This part is the lower half of the gear case that turns with a robot's frame on its vertical axis. It holds the oil. Origin: the swing axis at the main bearing's upper face, z up.

- Main bearing: outer ring 165 mm, z −22 to 0, ten M5 screws on a 148 mm circle, driven from above.
- Shaft seal 80 × 100 × 10 from z = −35 up.
- Output gear: 227 mm across, z 3 to 25.
- Intermediate shaft: 123.75 mm behind the axis. Its lower bearing sits in a 44 mm bush that ends at z = −13.75, centred 0.1 mm to the right. A 2 mm pin in the floor under the bush, 19.75 mm behind its centre, keeps it from turning. An anvil must back the bearing from below during pressing.
- Frame: joint face at z = 27, ten M8 threads, two 8 mm dowels 357 mm apart.
- Swing motor: on the frame, 147 mm behind the axis and 87 mm to the left. Its pinion reaches down to z = 27, and the case's outline goes round it.
- Fixed base: neck 220 mm across, top at z = −40. Its stop post, 28 mm across with top at z = −24, stands 155 mm behind the axis and must end the swing just past 170° either way. From 246 mm behind the axis its connector housing rises to z = 45, and the case must turn clear of it.

Loads: 600 N m tipping, 600 N m swing torque. In a crash at full speed the stop post bends at 16 kN. 300 a year.

Bearing, seal and shaft must share one rigid, oil-tight body of irregular outline. At 300 a year that is a sand casting in iron, milled from both sides.

All seats open upward, so they are bored in one holding and the shaft stays true to the gear. The bearing slides into a 165.04 mm seat. The M5 threads below it are blind, which keeps the oil in. The floor is 11 mm thick and leaves 4 mm under the gear. The case reaches 235 mm from the axis, so it passes the connector housing with 11 mm to spare.

Behind the bush seat a 25 mm bore lets the anvil through; a cap closes it later. The frame's screws enter from below, with 15 mm of iron under their heads. Both dowel holes are round here.

A cast lug at the front, 24 mm wide where it meets the stop post, reaches down to z = −37. Half lug and half post make 26 mm, and at a radius of 155 mm that is 9.7°, so the swing ends just past 170°. Full torque presses on it with 600 / 0.155 = 3.9 kN. A crash is harder: it brings 16 kN, at most 23 mm below the floor, on a root of 42 × 24 mm. That is 16,000 × 23 / (42 × 24² / 6) = 91 MPa in bending, under half the strength of a 250 grade grey iron. A drain hole for an M12 plug completes the underside.

The model, in CadQuery:

```python
"""Gear pan. x points forward, y to the left and z up; the origin lies on the swing axis, 170 below the main bearing's upper face.
What is placed by SWING_TRAIN counts z from that face, x backward and y to the right."""

import math
import cadquery as cq

STOCK = 2
DRAFT = 1.5
LEAD = 0.5
PITCH = {3: 0.5, 4: 0.7, 5: 0.8, 6: 1, 8: 1.25, 10: 1.5, 12: 1.75, 16: 2}
CLEAR = {3: 3.4, 4: 4.5, 5: 5.5, 6: 6.6, 8: 9, 10: 11, 16: 18}
HEAD = {3: 5.5, 4: 7, 5: 8.5, 6: 10, 8: 13, 10: 16, 12: 18}
SLOW_M = 1.5
FAST_M = 1
MOTOR_Z = 13
WHEEL_Z = 167
PINION_Z = 15
OUTPUT_Z = 150
BUSH_D = 44
THROW = 0.1
INDEX_CIRCLE = 39.5
INDEX_D = 2
BUSH_LIP = 1
ANVIL_WAY = 25
MID_B = 11.75
MID = (SLOW_M * (PINION_Z + OUTPUT_Z) / 2, 0)
BUSH_AT = (MID[0], THROW)
INDEX_PIN = (MID[0] + INDEX_CIRCLE / 2, THROW)
FAST_CENTRES = FAST_M * (MOTOR_Z + WHEEL_Z) / 2
CROSS_OD = 165
CROSS_B = 22
CROSS_OUTER = 148
CROSS_N = 10
CASE_BACK = -38
SEAL_SEAT = -35
SPLIT = 27
CASE_R, ROOM_R = (138, 111, 69), (118, 87, 28)  # round the output, the intermediate shaft and the motor
CROSS_SEAT = 165.04
MID_FLOOR = -1 - MID_B - BUSH_LIP
SWING_Z = 170
SWING_TURN = -75
PAN_SCREWS = [(135, -40), (108, 104), (108, -104), (30, 127), (30, -127), (-75, 128), (-170, 121), (-223, 0), (-177, -85), (-87, -111)]  # 4 of iron or more between a counterbore and the oil
PAN_DOWELS = [(132, 50), (-211, -49)]
PAN_SEAT = 182
DRAIN_PLUG = (-175, 30)
PAN_FLOOR = -12
PAN_BOSS = -22
SWING_STOP_R = 155
SWING_LUG = 13


def polar(r, angle, about=(0, 0)):
    return about[0] + r * math.cos(math.radians(angle)), about[1] + r * math.sin(math.radians(angle))


SWING_MOTOR_AT = polar(FAST_CENTRES, SWING_TURN, MID)
SWING_TRAIN = cq.Location((0, 0, SWING_Z), (0, 0, 1), 180)


def hull(*circles):
    """A band drawn round circles (x, y, r), given anticlockwise."""
    leave = [
        math.degrees(math.atan2(b[1] - a[1], b[0] - a[0]) - math.acos((a[2] - b[2]) / math.dist(a[:2], b[:2])))
        for a, b in zip(circles, circles[1:] + circles[:1])
    ]
    band = cq.Workplane("XY")
    for k, c in enumerate(circles):
        sweep = (leave[k] - leave[k - 1]) % 360
        start, middle, end = [polar(c[2], leave[k - 1] + f * sweep, c) for f in (0, 0.5, 1)]
        band = band.lineTo(*start) if k else band.moveTo(*start)
        band = band.threePointArc(middle, end)
    return band.close()


def cushion(sketch, a, b, edge, draft=DRAFT):
    """A cast pad or pocket: drafted from level a down to level b, where its edge is rounded."""
    return (
        sketch.extrude(a - b, taper=draft)
        .faces(">Z").edges().fillet(edge)
        .mirror("XY")
        .translate((0, 0, a))
    )


def turned(*profile):
    """A solid of revolution from corners (diameter, level)."""
    return (
        cq.Workplane("XZ")
        .polyline([(d / 2, z) for d, z in profile])
        .close()
        .revolve(360, (0, 0, 0), (0, 1, 0))
    )


def pan_casting():
    body = cushion(
        hull((-75, -62, 76), (*SWING_MOTOR_AT, 53), (*MID, CASE_R[1]), (0, 0, CASE_R[0]), (-75, 62, 76)),
        SPLIT + STOCK, PAN_FLOOR, 20,
    )
    neck = (
        turned((86, 0), (250, 0), (249, -11), (220, -19), (218, CASE_BACK), (86, CASE_BACK))
        .edges(cq.selectors.RadiusNthSelector(2)).fillet(6)
        .edges(cq.selectors.RadiusNthSelector(1)).fillet(4)
    )
    boss = cushion(cq.Workplane("XY").moveTo(*MID).circle(31), 0, PAN_BOSS, 5, draft=5)
    # stop lug; with the swing at 0 it stands over a rib on the fixed base, which marks the zero
    lug = cushion(
        hull(
            (-SWING_STOP_R - 5, 5 - SWING_LUG, 5),
            (-105, 5 - SWING_LUG, 5),
            (-105, SWING_LUG - 5, 5),
            (-SWING_STOP_R - 5, SWING_LUG - 5, 5),
        ),
        SPLIT + STOCK, CASE_BACK + 1, 2, draft=1,
    )
    room = cushion(
        hull((0, 0, ROOM_R[0]), (*SWING_MOTOR_AT, ROOM_R[2]), (*MID, ROOM_R[1])),
        SPLIT + STOCK, -1, 3,
    )
    core = turned((0, 1), (CROSS_OD - 6, 1), (CROSS_OD - 7, -19), (86, -19), (86, -50), (0, -50))
    return body.union(neck).union(boss).union(lug).cut(room).cut(core)


def case_seats(case):
    """Machined in a gear case: the seats of the output bearing, its seal and the intermediate shaft's bearing."""
    output = turned(
        (0, 2),
        (CROSS_SEAT + 2 * LEAD, 2),
        (CROSS_SEAT + 2 * LEAD, -1),
        (CROSS_SEAT, -1 - LEAD),
        (CROSS_SEAT, -CROSS_B),
        (134, -CROSS_B),
        (134, -CROSS_B - 2),
        (100 + 2 * LEAD, -CROSS_B - 2),
        (100, -CROSS_B - 2 - LEAD),
        (100, SEAL_SEAT),
        (92, SEAL_SEAT),
        (92, -41),
        (0, -41),
    )

    # blind tapped holes; the tap drill goes three pitches deeper
    m, depth = 5, 10
    drill = m - PITCH[m]
    floor = -CROSS_B - depth - 3 * PITCH[m]
    thread = turned(
        (0, -CROSS_B),
        (m, -CROSS_B),
        (m, -CROSS_B - depth),
        (drill, -CROSS_B - depth),
        (drill, floor),
        (0, floor - 0.18 * drill),
    ).val()
    threads = (
        cq.Workplane("XY")
        .polarArray(CROSS_OUTER / 2, 0, 360, CROSS_N)
        .eachpoint(lambda loc: thread.moved(loc))
    )

    bush = turned(
        (0, -1),
        (BUSH_D + 2 * LEAD, -1),
        (BUSH_D, -1 - LEAD),
        (BUSH_D, MID_FLOOR),
        (ANVIL_WAY, MID_FLOOR),
        (ANVIL_WAY, CASE_BACK),
        (0, CASE_BACK),
    ).translate((*BUSH_AT, 0))
    index = cq.Workplane("XY", origin=(*INDEX_PIN, MID_FLOOR)).circle(INDEX_D / 2).extrude(-3)
    return case.cut(output).cut(threads).cut(bush).cut(index)


pan = pan_casting().cut(
    cq.Workplane("XY", origin=(0, 0, SPLIT)).box(600, 600, 5, centered=(True, True, False))
)
pan = case_seats(pan)
pan = cq.Workplane(obj=pan.val().moved(SWING_TRAIN))

# drain plug
pan = (
    pan.copyWorkplane(cq.Workplane("XY", origin=(0, 0, SWING_Z + PAN_FLOOR)))
    .pushPoints([DRAIN_PLUG]).circle(10).cutBlind(1.5)
    .pushPoints([DRAIN_PLUG]).circle(6).cutBlind(12)
)

# clearance holes for cap screws, counterbored from below
pan = (
    pan.copyWorkplane(cq.Workplane("XY", origin=(0, 0, PAN_SEAT)))
    .pushPoints(PAN_SCREWS).circle((HEAD[8] + 1) / 2).cutBlind(-30)
    .pushPoints(PAN_SCREWS).circle(CLEAR[8] / 2).cutBlind(20)
)

# dowel holes
pan = (
    pan.copyWorkplane(cq.Workplane("XY", origin=(0, 0, SWING_Z + SPLIT)))
    .pushPoints(PAN_DOWELS).circle(4).cutBlind(-11)
    .pushPoints(PAN_DOWELS).circle(3.9).cutBlind(-13)
)

result = pan
```
